- Carries one motor of a folding quadcopter and swings out 110° by hand. Seen from above it opens clockwise.
- Datum: hinge axis at the arm's underside, arm folded; x outward, y aft, z up, mm.
- Hinge: 5.1 pivot; the root rides on a 7.8 pad at z 2.5, in a slot up to z 9.6. A sprung ridge, 0.7 wide and 0.5 deep, stays at (0, -6), presses on the root's top and must hold both end positions.
- Stops: folded, a flank at x 5.7, y 48 to 62; open, a flat face 14.2 from the axis.
- Motor at (9.5, 79.2), mounting face z 9: base 17.8, three M1.6 x 4 screws on a 9 circle, rotating bell 19.5 from z 12.
- Three 1.1 wires and two 0.55 wires run to the hinge and must never be pulled.
- Light window 22 x 4 in the outer face at y 43.
- A separate cover closes the underside.
- Knock: 9 N at the motor, any way.
- 200,000 a year.

A 9 N knock acts 79.8 mm from the hinge, so the root sees 718 N mm while the rest should stay light. I mould the arm in ABS as a channel open below, with 1 mm walls and a 1.35 mm roof, 0.95 mm under its shallow recess. At the root the roof is 1.6 mm and the outer wall about 2 mm, tapering out along the beam.

The root is 6.9 mm thick with a 5.3 mm bore. Two grooves in its top take the ridge. Each lies 0.25 to 0.29 mm beyond its stop, so the ridge keeps pressing the arm home.

The motor sits on a 1 mm web, with pads that make it 2.2 mm under the screws; a 4 mm screw then has 1.8 mm in the motor. The pod's rim ends 0.7 mm below the bell.

The wires are gripped in a 1 mm slit and pass round the hub. The cross rib starts at x 5.8, and the inner wall, at x 4.8 beside the rib's middle, is the slit's other side; the gap is 0.9 mm at its narrowest, for 1.1 mm wires. With the rib's end 0.3 mm further out it would be 1.2 mm, and the wires would lie loose. The knuckle's wall is open behind, so opening the arm unwinds them. Two bosses take the cover's screws.

The model, in build123d:

```python
"""Front left arm."""

import math
from functools import cache
from build123d import *

LENGTH = 145
WIDTH = 75
WALL = 1.0
ARM_WALL = 1.0
DRAFT = 0.7  # walls
PIN_DRAFT = 0.6  # bosses, ribs and bores
SHUT_OFF = 3  # the edges of notches, beside which the halves of a mould shut on each other
SPLAY = math.tan(math.radians(SHUT_OFF))
CORNER, FOOT = 0.5, 0.3  # inside radii: where walls meet, and at the feet of ribs and bosses
PLAY = 0.2  # between mouldings that move
GAP = 0.1  # on each side, between mouldings that sit in each other
SLIP = 0.3  # across a pocket for a bought part
SMALL_PILOT = 1.1
SMALL_BOSS = 3.1


def whole(half):
    """An outline from its +x half."""
    return [*half, *[(-x, *rest) for x, *rest in half[::-1] if x]]


SWING = 110
ARM_H, ROOT_Z0, ROOT_Z1, ARM_ROOF, ARM_RECESS, ARM_EDGE = 11.3, 2.5, 9.4, 1.35, 0.4, 0.7
POD_D, POD_DRAFT, SEAT_D, SEAT_Z = 20.6, 0.85, 18.05, 9
PIVOT_D = 5.3
HUB_D = 7.8
ROOT_ROOF = 1.6
DETENT_R, RIDGE_W, RIDGE_L, RIDGE_DEPTH, RIDGE_FLANKS, OVER_FOLDED, OVER_OPEN = 6, 0.7, 2.8, 0.5, (35, 55), 0.25, 0.29
WINDOW_L = 22
WINDOW_H = 4
CUP_Z, HUB_WEB, LEAD_WINDOW = 1.4, 145, (70, 168)  # the knuckle's wall is open between these angles
GRIP_X = 5.3  # the inner wall, at x 4.8, is the slit's other side
GRIP_Y = 7
GRIP_W = 1
POD_BLEND = 3  # where the beam flares into the pod
FRONT_HINGE, REAR_HINGE = (28, 55.5, 29), (29, 111.5, 2.5)
ARMS = {
    "front": dict(
        hinge=FRONT_HINGE, way=1, pod=(WIDTH / 2 - FRONT_HINGE[0], LENGTH - POD_D / 2 - FRONT_HINGE[1]), neck=14.2,
        outline=[(-7.5, -7.5, 7.4), (4.5, -7.5, 7), (14.2, 1.5, 9), (14.2, 13.6, 2), (15.3, 14.9, 2), (14.1, 69.2, POD_BLEND), (17.2, 73.4), (2.1, 73.4), (5.7, 68.8, POD_BLEND), (5.7, 47),
                 (2.5, 20), (2, 7.5, 1.5), (-7.5, 7.5, 7.4)],
        root=[(-12, -12), (20, -12), (20, 11.5), (-12, 26.5)], ramp=(13.6, 15.2),
        recess=[(11.8, 22.5), (12.2, 66), (7.3, 66), (7.1, 47), (4.7, 25.8)],
        window=(14.7, 43.2, 1.3), screws=((10.5, 23), (10.2, 63)), nub=-90,
        braces=([(1.4, 1), (4.1, 1), (5, 9, 8), (5, 15, 8), (4.3, 29), (1.4, 29)], [(5.6, -5.8), (12.2, 2.4, 7), (12.2, 14, 10), (14.5, 30), (20, 30), (20, -9), (5.6, -9)])),
    "rear": dict(
        hinge=REAR_HINGE, way=-1, pod=(4, -74), neck=8.6,
        outline=[(-0.5, -64, POD_BLEND), (-3.7, -68.2), (11.7, -68.2), (8.6, -64, POD_BLEND), (8.6, 7.5, 7.4), (-7.5, 7.5, 7.4), (-7.5, -7.5, 6.2), (-1, -7.5), (-1, -20)],
        root=[(-12, -12.4), (20, -12.4), (20, 12), (-12, 12)], ramp=(12.2, 15.5),
        recess=[(6, -18), (1.4, -21), (1.6, -61), (6.2, -61)],
        window=(8.6, -41, 0), screws=((4.5, -21), (4.5, -59)), nub=180,
        braces=([(-1.4, -1), (0.8, -1), (0.8, -14, 8), (-0.3, -21), (-1.4, -21)], [(7.9, 2.5), (6.8, -1, 8), (6.8, -14, 8), (7.9, -21), (10, -21), (10, 2.5)])),
}
LEAD_SLOT = (9.5, 2.8)
LEAD_SLOT_R = 6.1
POD_NOSE, POD_NOSE_H, GUARD_NOTCH = whole([(5.8, -12.8, 4.5), (9.5, -3)]), 7.5, (5.4, 1.3, 3)
MOTOR_PCD = 9
MOTOR_SCREWS = 3
MOTOR_SCREW = 1.6
MOTOR_HEAD_D = 4
MOTOR_PAD = 2.2


def corners(outline):
    """Each corner (x, y) or (x, y, radius), counter-clockwise: its place, its radius, and the ways in and out."""
    if sum(a[0] * b[1] - a[1] * b[0] for a, b in zip(outline, [*outline[1:], outline[0]])) < 0:
        outline = outline[::-1]
    points = [Vector(*c[:2]) for c in outline]
    for k, (point, corner) in enumerate(zip(points, outline)):
        yield point, (*corner, 0)[2], (point - points[k - 1]).normalized(), (points[(k + 1) % len(points)] - point).normalized()


def inset(outline, by, least=0.2):
    """The outline moved inward; its round corners keep a least radius."""
    moved = []
    for point, radius, come, go in corners(outline):
        point += Vector(0, 0, 1).cross(come + go) * (by / (1 + come.dot(go)))
        moved.append((point.X, point.Y, radius and max(radius - math.copysign(by, come.cross(go).Z), least)))
    return moved


def contour(outline, z=0.0):
    """The outline as lines and arcs at height z."""
    turns = []
    for point, radius, come, go in corners(outline):
        point, half = point + Vector(0, 0, z), math.radians(come.get_angle(go)) / 2
        reach = radius * math.tan(half)
        turns.append((point - come * reach, point + (go - come).normalized() * radius * (1 / math.cos(half) - 1) if radius else None, point + go * reach))
    edges = []
    for (start, middle, end), following in zip(turns, [*turns[1:], turns[0]]):
        if middle is not None:
            edges.append(Edge.make_three_point_arc(start, middle, end))
        edges.append(Edge.make_line(end, following[0]))
    return Wire(edges)


def prism(outline, z0, z1, draft=0.0, base=None):
    """The outline drawn from z0 to z1, narrowing toward z1; it has its own size at z0, or at base."""
    solid = Solid.extrude(Face(contour(outline, z0)), (0, 0, z1 - z0))
    if not draft:
        return solid
    sides = [face for face in solid.faces() if abs(face.normal_at().Z) < 0.5]
    return solid.draft(sides, Plane((0, 0, z0 if base is None else base), z_dir=(0, 0, z1 - z0)), draft)


def slab(profile, reach=90):
    """A side profile (y, z) drawn right across."""
    return Plane.YZ * prism(profile, -reach, reach)


def oblong(x, y, across, along, radius=0.0):
    return [(x + i * across / 2, y + j * along / 2, radius) for i, j in ((-1, -1), (1, -1), (1, 1), (-1, 1))]


def post(at, root, tip, d, draft=PIN_DRAFT):
    """An upright boss or core pin, d across at its tip."""
    plane, high = Plane((*at[:2], root), z_dir=(0, 0, math.copysign(1, tip - root))), abs(tip - root)
    return Solid.make_cone(d / 2 + high * math.tan(math.radians(draft)), d / 2, high, plane) if draft else Solid.make_cylinder(d / 2, high, plane)


def hole(at, z0, z1, d):
    return post(at, z0, z1, d, 0)


def lead_in(at, z, d, way, size=0.3):
    """The chamfer at the mouth of a hole that runs from z along way."""
    return post(at, z - way * 0.05, z + way * size, d, 45)


def rib(x, y, across, along, root, tip):
    return prism(oblong(x, y, across, along), root, tip, PIN_DRAFT, base=tip)


def polar(radius, angle, about=(0, 0)):
    return about[0] + radius * math.cos(math.radians(angle)), about[1] + radius * math.sin(math.radians(angle))


def sharp(part, way=1, bend=40):
    """The edges at which two faces of the part meet in a sharp inside corner; with way -1, in an outside one."""
    met, found = {}, ShapeList()
    for face in part.faces():
        for edge in face.edges():
            normal = face.normal_at(edge @ 0.5)
            if edge in met and met[edge].get_angle(normal) > bend and way * normal.cross(edge % 0.5).dot(met[edge]) > 0:
                found.append(edge)
            met[edge] = normal
    return found


def feet(builder):
    """The inside corners that the last feature has made."""
    last = set(builder.edges(Select.LAST))
    return [edge for edge in sharp(builder.part) if edge in last]


def level(edges, *heights):
    """Those of the edges that lie flat at one of the heights."""
    return [edge for edge in edges if any(all(abs((edge @ t).Z - z) < 0.02 for t in (0, 0.5, 1)) for z in heights)]


def arm_underside(arm, lift=0.0):
    """All under the arm, whose root is thinner than its beam."""
    way, (near, far) = ARMS[arm]["way"], ARMS[arm]["ramp"]
    return slab(inset([(-way * 60, ROOT_Z0), (way * near, ROOT_Z0), (way * far, 0), (way * 150, 0), (way * 150, -70), (-way * 60, -70)], -lift))


def window_frame(arm):
    """On the arm's outer face, under the middle of its light."""
    x, y, turn = ARMS[arm]["window"]
    return Location((x, y, 0), turn)


def window_notch(arm, by=0.0):
    return window_frame(arm) * (Plane.YZ * prism(inset(whole([(WINDOW_L / 2 + SPLAY * (WINDOW_H + 3), -3), (WINDOW_L / 2, WINDOW_H, 1.5)]), -by), -ARM_WALL - 0.6, 1))


def lead_notch(arm, by=0.0):
    """The back of the knuckle is open, so that the leads unwind from the hub as the arm opens and are never pulled."""
    first, last = (-ARMS[arm]["way"] * angle for angle in LEAD_WINDOW)
    sector = [(0, 0), *(polar(11, first + (last - first) * k / 3) for k in range(4))]
    return prism(inset(sector, -by), 0, ROOT_Z1 - ROOT_ROOF - GAP + by, SHUT_OFF, base=ROOT_Z0 + WALL) - hole((0, 0), -1, ARM_H, HUB_D + 1)


def ridge(near, far, top, hand=1):
    """The detent's ridge between two radii, from its tip at z = 0."""
    steep, shallow = (RIDGE_W / 2 + top * math.tan(math.radians(flank)) for flank in RIDGE_FLANKS)
    return Plane.YZ * prism([(hand * y, z) for y, z in ((-RIDGE_W / 2, 0), (RIDGE_W / 2, 0), (shallow, top), (-steep, top))], near, far)


def detent_groove(arm, swing, beyond):
    """The groove that the ridge lies in when the arm has swung so far."""
    way = ARMS[arm]["way"]
    groove = ridge(DETENT_R - RIDGE_L / 2 - SLIP, DETENT_R + RIDGE_L / 2 + 2 * SLIP, RIDGE_DEPTH + GAP, way)
    return Rot(0, 0, ARMS[arm]["nub"] + way * swing) * Pos(0, way * beyond, ROOT_Z1 - RIDGE_DEPTH) * groove


def motor_angle(arm):
    """The motor's leads leave toward the hinge."""
    return -90 * ARMS[arm]["way"]


def motor_screws(arm):
    return [polar(MOTOR_PCD / 2, motor_angle(arm) + 60 + 360 / MOTOR_SCREWS * k, ARMS[arm]["pod"]) for k in range(MOTOR_SCREWS)]


@cache
def arm_body(arm, by=0.0):
    """The left arm as a solid, or the room that lies by inside it."""
    size = ARMS[arm]
    with BuildPart() as body:
        add(prism(inset(size["outline"], by), -1 - by, ARM_H - by * ARM_ROOF, DRAFT, base=0))
        add(prism(inset(size["root"], -by), ARM_H + 1, ROOT_Z1 - by * ROOT_ROOF, 25, base=ROOT_Z1 - by), mode=Mode.SUBTRACT)
        if not by:
            fillet([e for e in body.edges() if e.length > 30 and e.center().Z > ARM_H - GAP], ARM_EDGE)
        add(post(size["pod"], -1 - by, ARM_H - by * ARM_ROOF, POD_D - 2 * by - 2 * ARM_H * math.tan(math.radians(POD_DRAFT)), POD_DRAFT))
        add(post(size["pod"], ARM_H + 1, SEAT_Z - by, SEAT_D + 3 * by, 1.5), mode=Mode.SUBTRACT)
        if arm == "rear":
            # The pod's nose, with the notch for a propeller guard
            notch = oblong(0, POD_NOSE[0][1], GUARD_NOTCH[0], 2 * GUARD_NOTCH[1])
            add(Pos(*size["pod"]) * (prism(inset(POD_NOSE, by), -1 - by, POD_NOSE_H - by, 2, base=0) - prism(inset(notch, -by), ARM_H, GUARD_NOTCH[2] - by, 1)))
    return body.part


def root_brace(arm, by=0.0):
    """Thicker walls at the root, which taper out along the beam."""
    return [prism(inset(outline, -by), ARM_H, -1, PIN_DRAFT, base=ROOT_Z0) for outline in ARMS[arm]["braces"]]


@cache
def arm_room(arm):
    """The channel inside the left arm, rounded under its roofs."""
    with BuildPart() as room:
        add(arm_body(arm, ARM_WALL))
        add(root_brace(arm), mode=Mode.SUBTRACT)
        fillet(level(sharp(room.part, -1), ROOT_Z1 - ROOT_ROOF, SEAT_Z - ARM_WALL, ARM_H - ARM_ROOF, POD_NOSE_H - ARM_WALL), CORNER)
    return room.part


@cache
def make_arm(arm, side):
    size = ARMS[arm]
    pod, way = size["pod"], size["way"]
    with BuildPart() as limb:
        add(arm_body(arm))
        add(arm_room(arm), mode=Mode.SUBTRACT)
        add(prism(size["recess"], ARM_H + 1, ARM_H - ARM_RECESS, 20, base=ARM_H), mode=Mode.SUBTRACT)
        # The hinge's hub and the cover's bosses
        add([post((0, 0), ROOT_Z1 - ARM_WALL / 2, 1, HUB_D - 0.2), *(post(at, ARM_H - ARM_WALL, CUP_Z + ARM_WALL, SMALL_BOSS) for at in size["screws"])])
        fillet(feet(limb), FOOT)
        # A web from the hub to the knuckle's wall on the side that the wires leave free; and a cross rib, which grips the wires against the inner wall
        roof, tip = ROOT_Z1 - ARM_WALL / 2, ROOT_Z0 + WALL + PLAY
        web = Rot(0, 0, way * HUB_WEB) * rib(HUB_D - 1, 0, HUB_D, WALL, roof, tip)
        grip = rib(size["neck"] - 4, way * GRIP_Y, 9, 1.5 * WALL, roof, tip) - prism(oblong(GRIP_X, way * GRIP_Y, GRIP_W, 4), 0, ARM_H, PIN_DRAFT, base=ROOT_Z1 - ROOT_ROOF)
        add([piece & arm_body(arm, ARM_WALL / 2) for piece in (web, grip)])
        fillet(feet(limb), FOOT)
        add([arm_underside(arm), window_notch(arm), lead_notch(arm)], mode=Mode.SUBTRACT)
        # A round post ends the wall where the wires bend past it, and pads thicken the pod's web under the motor's screws
        add([post(polar(HUB_D - 0.9, -way * LEAD_WINDOW[0]), roof, tip, 1.5), *(post(at, SEAT_Z - ARM_WALL / 2, SEAT_Z - MOTOR_PAD, MOTOR_HEAD_D + 0.2) for at in motor_screws(arm))])
        add([post((0, 0), ROOT_Z1, ROOT_Z0, PIVOT_D), *(post(at, CUP_Z + ARM_WALL, ARM_H - 2.5, SMALL_PILOT - 0.05) for at in size["screws"])], mode=Mode.SUBTRACT)
        add(lead_in((0, 0), ROOT_Z1, PIVOT_D + GAP, -1), mode=Mode.SUBTRACT)
        # Detent grooves, folded and open
        add([detent_groove(arm, 0, -OVER_FOLDED), detent_groove(arm, SWING, OVER_OPEN)], mode=Mode.SUBTRACT)
        # The motor's screws, shaft and leads pass the pod's web
        with BuildSketch(Plane.XY.offset(SEAT_Z)):
            with Locations(motor_screws(arm)):
                Circle(MOTOR_SCREW / 2 + GAP)
            with Locations(pod):
                Circle(2.2)
            with Locations(polar(LEAD_SLOT_R, motor_angle(arm), pod)):
                RectangleRounded(*LEAD_SLOT, 1)
        extrude(amount=-MOTOR_PAD, mode=Mode.SUBTRACT)
        if side < 0:
            mirror(about=Plane.YZ, mode=Mode.REPLACE)
    return limb.part


result = make_arm('front', 1)
```
